A robot car's face panel is also its bumper. Two of these hold it to the deck, 6,000 a year.

Datum: the deck's top at the bracket's own deck screw; distances forward and up.
- Deck screw: M2.5 x 8, countersunk, with a nut under the 1.6 mm deck. The deck's edge is 4.5 forward.
- Face: 1.6 mm board, leaning back 18°. A 2.2 x 8 mm countersunk tapping screw goes through it square to the board, and meets the board's back 11.5 forward and 3.9 down.
- A circuit board begins 12 behind the screw and 10 up.

The car, up to 505 g with cells, meets walls at no more than 0.84 m/s, which is its motors' free speed. The face's lower edge hits first, 30.5 below the deck's top, and can give about 6 mm before the tyres touch too. This happens many times a lesson. The bracket may bend, but must not crack.

The blow carries at most ½ x 0.505 x 0.84² = 0.18 J, and it should go into bending. I choose polycarbonate for that, moulded as an obtuse angle: one leg flat on the deck, the other hanging behind the face at its 18°.

Both legs are 8 mm wide and 3 mm thick. The deck leg's modulus is 12 mm³. At 60 MPa it carries 720 N mm, or about 22 N at the face's edge, 32 mm below. Whether that lasts through a school year needs a bump test.

A 3 mm leg is thin for the face screw, so a rib 4.4 mm wide runs down its back and brings the depth to 4.4 mm, which gives the thread more to bite in. The rib ends about 1 mm ahead of the deck's edge. The inner bend has a 1.5 mm radius, as a sharp corner would start a crack. The rib buries that radius and alone would meet the deck leg's underside in a sharp corner 4.5 mm wide, so it has a 1 mm radius of its own there. This one ends about 0.35 mm ahead of the deck's edge, which a 1.5 mm radius would reach.

The part is drawn square to the deck. The screw's pilot hole slants to that direction, so it is drilled afterwards in a jig.

The part in CadQuery (millimetres):

```python
"""Face bracket. An obtuse angle: one leg on the deck, the other hanging behind the face. The origin is its deck screw."""

import math
import cadquery as cq

BOARD_T = 1.6
DECK_OVER_AXLE = 11.7
PANEL_L = 74.5
FRONT_HOLE_Y = -75.5
FINE_DRAFT = 0.55
SUNK_SCREW = (2.2, 8)
SUNK_BOLT = (2.5, 8)
BOLT_HEAD_H = 1.5
BOLT_CLEAR = 2.9
SUNK_PILOT = 1.7
BOLT_SINK = SUNK_BOLT[0] + 2 * BOLT_HEAD_H
TYRE_R = 33.5
ANGLE_W, ANGLE_T, ANGLE_TAIL, ANGLE_NOSE, ANGLE_FILLET = 8, 3, 4.5, 4.2, 1.5
ANGLE_BOSS = 2 * SUNK_SCREW[0]  # width and depth of the rib that the face screw bites in
RIB_FILLET = 1  # between the rib and the deck leg; ANGLE_FILLET would reach the deck's edge there
FACE_LEAN = 18
FACE_FOOT_Y, FACE_FOOT_Z = -97.3, 16.3
FACE_SCREW_V = -8.8
AXLE_Z = TYRE_R
DECK_Z = AXLE_Z + DECK_OVER_AXLE
DECK_TOP = DECK_Z + BOARD_T
FACE_UP = cq.Vector(0, math.sin(math.radians(FACE_LEAN)), math.cos(math.radians(FACE_LEAN)))
FACE_OUT = cq.Vector(1, 0, 0).cross(FACE_UP)
FACE = cq.Plane(
    origin=cq.Vector(0, FACE_FOOT_Y, FACE_FOOT_Z) + FACE_UP * (PANEL_L / 2) - FACE_OUT * BOARD_T,
    xDir=(1, 0, 0),
    normal=FACE_OUT,
)
ANGLE_SEAT = FACE.toWorldCoords((0, FACE_SCREW_V, 0)) - cq.Vector(0, FRONT_HOLE_Y, DECK_TOP)  # the face screw, seen from the bracket's deck screw

# the side view: x is the part's Y, y its Z
seat = cq.Vector(ANGLE_SEAT.y, ANGLE_SEAT.z)
up = cq.Vector(FACE_UP.y, FACE_UP.z)
back = cq.Vector(-FACE_OUT.y, -FACE_OUT.z)
toe = seat - up * ANGLE_NOSE
heel, spur = toe + back * ANGLE_T, toe + back * ANGLE_BOSS
top = seat + up * ((ANGLE_T - seat.y) / up.y)
heel_root = heel - up * (heel.y / up.y)
spur_root = spur - up * (spur.y / up.y)

# it reaches up into the deck leg, so that the corner between them can be rounded
rib = (
    cq.Workplane("YZ", origin=(-ANGLE_W / 2, 0, 0))
    .polyline([toe, spur, spur_root, (0, 0), (0, ANGLE_T), top])
    .close()
    .extrude(ANGLE_W)
    .edges(cq.selectors.NearestToPointSelector((0, spur_root.x, 0)))
    .fillet(RIB_FILLET)
    .intersect(
        cq.Workplane("XY", origin=(0, 0, ANGLE_T / 2))
        .rect(ANGLE_BOSS + 0.1, 6 * ANGLE_W)
        .extrude(-2 * ANGLE_W, taper=FINE_DRAFT)
    )
)

pilot = (
    cq.Workplane(cq.Plane(origin=ANGLE_SEAT, xDir=(1, 0, 0), normal=FACE_OUT))
    .circle(SUNK_PILOT / 2)
    .extrude(-(ANGLE_BOSS + 0.5))
)

bracket = (
    cq.Workplane("YZ", origin=(-ANGLE_W / 2, 0, 0))
    .polyline([(ANGLE_TAIL, 0), (ANGLE_TAIL, ANGLE_T), top, toe, heel, heel_root])
    .close()
    .extrude(ANGLE_W)
    .edges(cq.selectors.NearestToPointSelector((0, heel_root.x, 0)))
    .fillet(ANGLE_FILLET)
    .intersect(
        cq.Workplane("XY", origin=(0, 0, toe.y - 2))
        .rect(ANGLE_W, 6 * ANGLE_W)
        .extrude(4 * ANGLE_W, taper=FINE_DRAFT)
    )
    .union(rib)
    .faces(">Z")
    .workplane(origin=(0, 0, ANGLE_T))
    .cskHole(BOLT_CLEAR, BOLT_SINK, 90, depth=ANGLE_T + 0.1)
    .cut(pilot)
)

result = bracket
```
